- The front fairing of a drone's lift boom. It covers the motor mount and must come off for access to it.
- Datum: the point on the motor's axis 0.8 below the boom's top line.
- Behind it, the boom's shell ends 31.5 aft of the datum, 40 wide and 45 deep.
- The mount has a top plate 30 wide, from 16 ahead to 30 aft, 3 below the datum to 2 above. Under that is a web 24 wide, from 14 to 30 aft, on a 20 mm tube 29.5 down.
- The web has an M3 thread in each side, 22 aft and 13 down. The whole mount leans 2° forward.
- The rotor above has a radius of 216; at full thrust its wash presses on the nose with about 3 N.
- Rain, 90 km/h, knocks in the van.
- Yearly need: 240.

Wash of about 3 N and air at 90 km/h are light loads, so a thin hollow shell will do. The tapered shape with built-in screw pads suits sintered PA12, with a 1.2 mm wall.

To come off without disturbing the motor, the shell slides forward and 2° down, parallel to the mount's plate. Drawn straight along the boom, it would catch on the plate after about 9 mm. Its rear end is therefore open, and the top is cut away round the mount's plate with 0.3 mm of clearance ahead and below. A narrower, deeper cut clears the web under the plate. Both cuts follow the mount's 2° lean.

Two M3 screws hold it from the sides. There the wall thickens inward to 12.1 mm from the middle, 0.1 mm off the web, so tightening a screw does not bend the shell. The heads sit on flats 16.5 mm out, which leaves 4.4 mm of nylon under them.

The shell is 289 mm long, and narrows from 40 mm wide at the joint to 29 mm before its rounded tip.

The part in CadQuery (millimetres):

```python
"""Boom nose. y aft, z up from the boom's top line; the brief's datum is at (0, -406.5, -0.8)."""

import math
import cadquery as cq

SIDES = {"port": 1, "starboard": -1}
ROTOR_Y = 405
BOOM_WALL = 1.2
BOOM_SHAPE = (2.8, 2.4)
BOOM_SEAM = 375
BOOM_ROWS = [(-664, 14.5, -32, -3), (-560, 16.5, -37, -1.5), (-460, 18.5, -42, -0.3), (-BOOM_SEAM, 20, -45, 0)]  # y, half width, bottom, top
NOSE_DOME = 42
BOOM_TUBE_Z = -29.5
ROTOR_CANT = 2  # each rotor leans away from the wing, so that its thrust helps its drag to yaw the aircraft
MOUNT_PLATE = ((-15, 15), (-16, ROTOR_Y - BOOM_SEAM), (-3, 2))
MOUNT_WEB = (24, 16)
SHELL_SCREW = (22, -13)
MOUNT_DOWEL_Y = 22
TUBE_DOWEL_Y = 383.5


def cross_section(y, half, z0, z1, n, mid):
    """The outline across the boom at y: half its width at height mid, z0 to z1 high. n, above and below: 2 an ellipse, 3 full."""
    edges = []
    for high, power in zip((z1 - mid, z0 - mid), n):
        turns = [k * math.pi / 400 for k in range(401)]
        rise = [abs(math.sin(t)) ** (2 / power) if 0 < k < 400 else 0 for k, t in enumerate(turns)]
        fine = [cq.Vector(-half * math.copysign(abs(math.cos(t)) ** (2 / power), math.cos(t)), y, mid + high * r) for t, r in zip(turns, rise)]
        run = [0]
        for a, b in zip(fine, fine[1:]):
            run.append(run[-1] + (b - a).Length)
        points = [fine[0]]
        for k in range(1, 12):
            s = run[-1] * k / 12
            i = sum(r <= s for r in run) - 1
            points.append(fine[i] + (fine[i + 1] - fine[i]) * ((s - run[i]) / (run[i + 1] - run[i])))
        points.append(fine[-1])
        ways = [cq.Vector(0, 0, way * high).normalized() * (run[-1] / 12) for way in (1, -1)]
        edges.append(cq.Edge.makeSpline(points, tangents=ways, parameters=list(range(13)), scale=False))
    return cq.Wire.assembleEdges(edges)


def rounded(row, depth):
    """Rows that close an end over depth with a dome."""
    y, half, z0, z1, n, mid = row
    out = []
    for f in (0.12, 0.2, 0.3, 0.4, 0.5, 0.6, 0.7, 0.8, 0.87, 0.93, 0.97, 0.99, 1):
        out.append((y + depth * (1 - math.sqrt(1 - f * f)), half * f, mid + (z0 - mid) * f, mid + (z1 - mid) * f, n, mid))
    return out


def even(rows, count):
    """Rows at even steps, on curves that pass through the given ones and never overshoot them."""
    flat = [(*r[:4], *r[4], r[5]) for r in rows]
    steps = [math.hypot(b[0] - a[0], max(abs(v - u) for u, v in zip(a[1:4], b[1:4]))) for a, b in zip(flat, flat[1:])]
    rates = [[(v - u) / h for u, v in zip(a, b)] for a, b, h in zip(flat, flat[1:], steps)]
    slopes = [rates[0], *([2 * p * q / (p + q) if p * q > 0 else 0 for p, q in zip(a, b)] for a, b in zip(rates, rates[1:])), rates[-1]]
    out = []
    for i in range(count):
        s, k = i * sum(steps) / (count - 1), 0
        while k < len(steps) - 1 and s > steps[k]:
            s, k = s - steps[k], k + 1
        t, h = s / steps[k], steps[k]
        r = [(1 + 2 * t) * (1 - t) ** 2 * a + t * (1 - t) ** 2 * h * p + t * t * (3 - 2 * t) * b + t * t * (t - 1) * h * q for a, b, p, q in zip(flat[k], flat[k + 1], slopes[k], slopes[k + 1])]
        out.append((*r[:4], (r[4], r[5]), r[6]))
    return out


def boom_body(wall=0.0, past=0.0):
    """A smooth solid along y through the boom's rows; with wall, the room inside it, which runs past the square end."""
    rows = [(y, half, z0, z1, BOOM_SHAPE, (z0 + z1) / 2) for y, half, z0, z1 in BOOM_ROWS]
    near = [(rows[max(k - 1, 0)], rows[min(k + 1, len(rows) - 1)]) for k in range(len(rows))]
    fuller = lambda n, size: 1 / (0.5 - math.log2((size * 2 ** (0.5 - 1 / n) - wall) / (size - wall)))  # keeps the wall even in the corners
    rows = [(r[0], *(r[i] + wall * math.hypot(1, (b[i] - a[i]) / (b[0] - a[0])) * (1 if i == 2 else -1) for i in range(1, 4)), tuple(fuller(n, r[1]) for n in r[4]), r[5]) for r, (a, b) in zip(rows, near)]
    first, *middle, last = rows
    dome = rounded((first[0] + wall, *first[1:]), NOSE_DOME - wall)
    rows = [*dome, *middle, (last[0] + past, *last[1:])]
    return cq.Workplane(obj=cq.Solid.makeLoft([cross_section(*r) for r in even(rows, 40)]))


CANT = (
    cq.Location((0, ROTOR_Y - TUBE_DOWEL_Y, BOOM_TUBE_Z))
    * cq.Location((0, 0, 0), (1, 0, 0), ROTOR_CANT)
    * cq.Location((0, -MOUNT_DOWEL_Y, -BOOM_TUBE_Z))
)
MOUNT = cq.Location((0, -ROTOR_Y, 0)) * CANT


def mount_room(y, z, wide=60):
    """A box whose limits are in the motor mount's own coordinates."""
    middle = MOUNT * cq.Location((0, sum(y) / 2, sum(z) / 2))
    return cq.Workplane(cq.Plane(middle)).box(wide, y[1] - y[0], z[1] - z[0])


_, y, z = (MOUNT * cq.Location((0, *SHELL_SCREW))).toTuple()[0]

room = boom_body(BOOM_WALL, 1.0)
for side in SIDES.values():
    inner = MOUNT_WEB[0] / 2 + 0.1
    room = room.cut(cq.Workplane("XY", origin=(side * (inner + 30) / 2, y, z)).box(30 - inner, 12, 10))

shell = (
    boom_body()
    .cut(room)
    .cut(mount_room((MOUNT_PLATE[1][0] - 0.3, 50), (MOUNT_PLATE[2][0] - 0.3, 8)))
    .cut(mount_room((MOUNT_PLATE[1][1] - MOUNT_WEB[1] - 0.5, 50), (MOUNT_PLATE[2][0] - 2.2, 8), MOUNT_WEB[0] + 3))
    .cut(cq.Workplane("YZ", origin=(0, y, z)).circle(3.4 / 2).extrude(30, both=True))
)
for side in SIDES.values():
    shell = shell.cut(cq.Workplane("YZ", origin=(side * 16.5, y, z)).circle(6.4 / 2).extrude(side * 10))

result = shell
```
